We need a lid for the elbow end of a hollow robot link, 400 a year. The link's round end face is 158 mm across with a 127 mm opening. Six M5 threads lie on a 144 mm circle, and a foam gasket between 127 and 135 mm sits in a rebate, so that the lid comes down on metal. An M50 conduit fitting, clamped by a nut, goes through the centre; the conduit outside swings with the elbow and tugs at it. Glass dust and wash water must stay out, and the lid comes off for work on the cables.

The lid has to press a foam ring evenly and resist a conduit's tug, and it has no other shape to provide. A flat disc does that, so I laser cut it from 5052 sheet, which stands up to washing and takes paint.

The disc is 158 mm across, flush with the link's end. Six 5.5 mm holes on the 144 mm circle sit 72 mm apart and leave 4 mm of metal outside them. The thickness is 4 mm: the foam needs little force, but the conduit works as a lever on the middle of the disc, so I want it stiff. The centre hole is 50.5 mm, a loose fit for the M50 thread, so that the nut clamps the sheet and no thread has to be cut in it. Because the lid is round and its holes are evenly spaced, it goes on in any of six positions.

The model, in OpenSCAD:

```openscad
// Elbow cover.

$fn = 96;

COVER_T = 4;
ELBOW_COVER_PCD = 144;
COVER_RIM = 7;
CONDUIT_HOLE = 50.5;
M5_CLEARANCE = 5.5;

eps = 0.01;

module link_cover(pcd) {
    difference() {
        cylinder(d = pcd + 2 * COVER_RIM, h = COVER_T, $fn = 256);

        for (k = [0:5])
            rotate([0, 0, 60 * k])
                translate([pcd / 2, 0, -eps])
                    cylinder(d = M5_CLEARANCE, h = COVER_T + 2 * eps);

        translate([0, 0, -eps])
            cylinder(d = CONDUIT_HOLE, h = COVER_T + 2 * eps);
    }
}

link_cover(ELBOW_COVER_PCD);
```
